This is the fixed guide bar of a crossed-roller slide with 25.4 mm of travel; two face outward from one bed. Measure from the middle of the grooved face.

The rollers are 2 mm in diameter and 1.8 mm long, crossed alternately, and the opposite bar's face is 1 mm away. The bar backs against a land 8 mm behind its face. Bed screws are M2.5, 4 mm behind the face, at ±9.5 and ±28.5 mm along it. Two sheet covers, one at each end, lie on top, 8 mm above the seat, and their M3 screws pass down into the bed at ±36 mm, 3.5 mm behind the face. The bed is 100 mm long, and parts bolted to its ends must touch the bed only.

A cable pull puts up to 2.4 N m about the vertical on the pair of roller rows. Clean-room air, thin grease. Quantity: 600 a year.

Line contact under small rollers dents soft metal, so the bar is 440C stainless, milled with all its holes, then hardened, then ground.

The section is 8 x 8 mm. For 2 mm rollers and a 1 mm gap, the 90° groove must be 2/√2 − 0.5 = 0.91 mm deep. A slot 0.4 mm wide in its root frees the grinding wheel's edge and holds grease. Both groove ends are countersunk to lead the rollers in.

At 99 mm long the bar stops 0.5 mm short of the bed at each end, so nothing bolted there can bear on it. The four bed screws are counterbored, with their heads 0.2 mm below the top, so the covers lie flat. Two 3.2 mm holes let the cover screws through. The hole pattern is the same from either end, so one part serves both sides.

The part in build123d (millimetres):

```python
"""Y inner way."""

import math
from dataclasses import dataclass
from build123d import *

BASE_W = 100
BASE_H = 17.6
GAP = 0.6  # between a bed and its carriage; the inner ways stand on a pad of this height
SADDLE_H = 20.2
SADDLE_X = 59.4
WEDGE_W = 68
WEDGE_Y = -5.6
XY_TRAVEL = 25.4
LEAD_IN = 0.3  # chamfer at the mouth of a seat and at a shaft's end
WAY_GAP = 1
ROLLER_D = 2
VEE_DEPTH = ROLLER_D / math.sqrt(2) - WAY_GAP / 2
RELIEF_W, RELIEF_DEPTH = 0.4, 1  # in the groove's root: it frees the grinding wheel and holds grease
WAY_CHAMFER, WAY_END_CHAMFER, VEE_LEAD_IN = 0.2, 0.4, 1.7  # a countersink at each end of a groove leads the rollers in
WAY_SET_BACK = 0.5  # the X and Y inner ways and their covers end short of the bed, so that knob block and end plate seat on the bed alone
PRELOAD_ROOM = 0.3  # behind the outer way that the preload screws set, so that it can be backed off
Z_WAY_SCREW_D = 3
COVER_SCREW = (13.5, 15.3)  # from the ways' ends and the bed's middle
WAY_COVER_HOLE = 3.2
WEDGE_PLATE_SCREW = (24.1, 14)
BLOCK_SCREW_PITCH = 20.4
NUT_W = 7.4
NUT_L = 10
NUT_CLEAR = 0.3
NUT_KEY_W = 3
BACKLASH_NUT_L = 5
NUT_SPRING = dict(wire=0.7, outer=7, active_coils=4, free_length=14, fitted_length=7)  # 17 N, more than the cable pulls
BACKLASH_REACH = NUT_SPRING["fitted_length"] + BACKLASH_NUT_L
SCREWS = {2: (0.4, 2.4, 4.2, 3.8, 1.5), 2.5: (0.45, 2.9, 5, 4.5, 2), 3: (0.5, 3.4, 6, 5.5, 2.5), 4: (0.7, 4.5, 7.5, 7, 3)}
HEAD_SUNK = 0.2
SIDES = (-1, 1)
HANGING = (Align.CENTER, Align.CENTER, Align.MAX)


def facing(point, outward, x_dir=None):
    """A place on a face, with its z pointing out of the work."""
    return Plane(origin=point, x_dir=x_dir, z_dir=outward).location


def lifted(z):
    return Pos(0, 0, z)


def about(size, middle=0):
    return middle - size / 2, middle + size / 2


@dataclass(frozen=True)
class Section:
    """The cross-section of a slide: y across it, z up from its bed."""
    way_face: float  # the grooved face of the inner ways
    way_w: float
    way_h: float
    way_screw: float
    way_holes: float  # from the grooved face
    land_h: float
    channel_floor: float
    ceiling: float
    lead_y: float
    lead_z: float
    nut_w: float  # with the key, if that lies beside the backlash nut
    block_y: float
    block_w: float
    block_z: tuple
    block_screw: tuple

    @property
    def vee_z(self):
        return GAP + self.way_h / 2

    @property
    def way_top(self):
        return GAP + self.way_h

    @property
    def pocket(self):
        return self.way_face + WAY_GAP + self.way_w

    @property
    def way_seats(self):
        return -self.pocket, self.pocket + PRELOAD_ROOM

    @property
    def nut_y(self):
        return self.lead_y - (self.nut_w - NUT_W) / 2

    @property
    def channel_w(self):
        return self.nut_w + 2 * NUT_CLEAR


WIDE = Section(way_face=18.8, way_w=8, way_h=8, way_screw=2.5, way_holes=4, land_h=4, channel_floor=0.6, ceiling=11,
               lead_y=6, lead_z=4.6, nut_w=NUT_W + NUT_KEY_W, block_y=0, block_w=38, block_z=(-5, 13.1), block_screw=(BLOCK_SCREW_PITCH / 2, -1.7))


@dataclass(frozen=True)
class Slide:
    """One axis. Its frame lies on the bed at the knob's end, with x along the travel."""
    frame: Location
    section: Section
    bed_l: float
    bed_holes: tuple  # count and pitch in an inner way
    carriage_l: float
    carriage_holes: tuple
    middle: float  # of the travel
    at: float  # where the carriage stands
    travel: float
    rollers: int
    plate_screw: tuple
    nut_at: float = 0  # from the carriage's middle

    @property
    def carriage(self):
        return self.frame * Pos(self.at, 0, 0)

    @property
    def inner_way_l(self):
        return self.bed_l - (2 * WAY_SET_BACK if self.section is WIDE else 0)

    @property
    def range(self):
        return [round(self.middle + side * self.travel / 2 - self.at, 2) for side in SIDES]

    @property
    def screw_ends(self):
        """The lead screw's shoulder and tip, which the nuts reach at the ends of the travel."""
        near, far = about(self.travel + NUT_L, self.middle + self.nut_at)
        return near - BACKLASH_REACH, far


QUARTER_TURN = Rot(0, 0, 90)
X_BED = lifted(BASE_H)
Y_BED = Pos(0, -BASE_W / 2, SADDLE_H) * QUARTER_TURN  # on the saddle
SADDLE = X_BED * Pos(SADDLE_X, 0, 0)
Y_SLIDE = Slide(SADDLE * Y_BED, WIDE, BASE_W, (4, 19), WEDGE_W, (3, 22.2), BASE_W / 2, BASE_W / 2 + WEDGE_Y, XY_TRAVEL, 13, WEDGE_PLATE_SCREW)


def row(count, pitch):
    return [(k - (count - 1) / 2) * pitch for k in range(count)]


def way_holes(section, holes, z):
    return [Pos(x, -section.way_holes, z) for x in row(*holes)]


def way_screws(section, holes):
    return way_holes(section, holes, section.way_h / 2 - section.way_screw - HEAD_SUNK)


def groove_ends(length):
    return [facing((x, 0, 0), (0, 1, 0)) for x in about(length)]


def pair(across, up):
    return [Pos(side * across, up, 0) for side in SIDES]


def way_cover_holes(length):
    return [Pos(side * (length / 2 - COVER_SCREW[0]), COVER_SCREW[1] - WIDE.way_face, WIDE.way_h / 2) for side in SIDES]


def slab(x, y, z, at=Location(), mode=Mode.ADD):
    """A box between two values on each axis."""
    with Locations(at * Pos(sum(x) / 2, sum(y) / 2, sum(z) / 2)):
        Box(*(abs(b - a) for a, b in (x, y, z)), mode=mode)


def bore(place, d, depth):
    with Locations(place):
        Cylinder(d / 2, depth, align=HANGING, mode=Mode.SUBTRACT)


def countersink(place, d, size=LEAD_IN):
    with Locations(place):
        Cone(d / 2, d / 2 + size, size, align=HANGING, mode=Mode.SUBTRACT)


def counterbore(seat, d, above, below, wider=0):
    """Room for a cap screw whose head bears at seat."""
    bore(seat * lifted(above), SCREWS[d][2] + wider, above)
    bore(seat, SCREWS[d][1] + wider, below)


section = WIDE
length = Y_SLIDE.inner_way_l
holes = Y_SLIDE.bed_holes
covered = True
tapped = False

half = section.way_h / 2
with BuildPart() as bar:
    with BuildSketch(Plane.YZ):
        Polygon((-section.way_w, -half), (0, -half), (0, -VEE_DEPTH), (-VEE_DEPTH, 0), (0, VEE_DEPTH), (0, half), (-section.way_w, half), align=None)
    extrude(amount=length / 2, both=True)
    corners = bar.edges().filter_by(Axis.X).group_by(Axis.Z)
    chamfer(corners[0] + corners[-1], WAY_CHAMFER)
    slab(about(length), (-RELIEF_DEPTH, 0), about(RELIEF_W), mode=Mode.SUBTRACT)
    for end in groove_ends(length):
        countersink(end, 0, VEE_LEAD_IN)
    with BuildSketch(), Locations(*pair(length / 2, 0)):
        RegularPolygon(WAY_END_CHAMFER, 4)
    extrude(amount=half, both=True, mode=Mode.SUBTRACT)
    if tapped:
        for hole in way_holes(section, holes, half):
            bore(hole, Z_WAY_SCREW_D, section.way_h)
    else:
        for seat in way_screws(section, holes):
            counterbore(seat, section.way_screw, section.way_h, section.way_h)
    if covered:
        for hole in way_cover_holes(length):
            bore(hole, WAY_COVER_HOLE, section.way_h)

result = bar.part
```
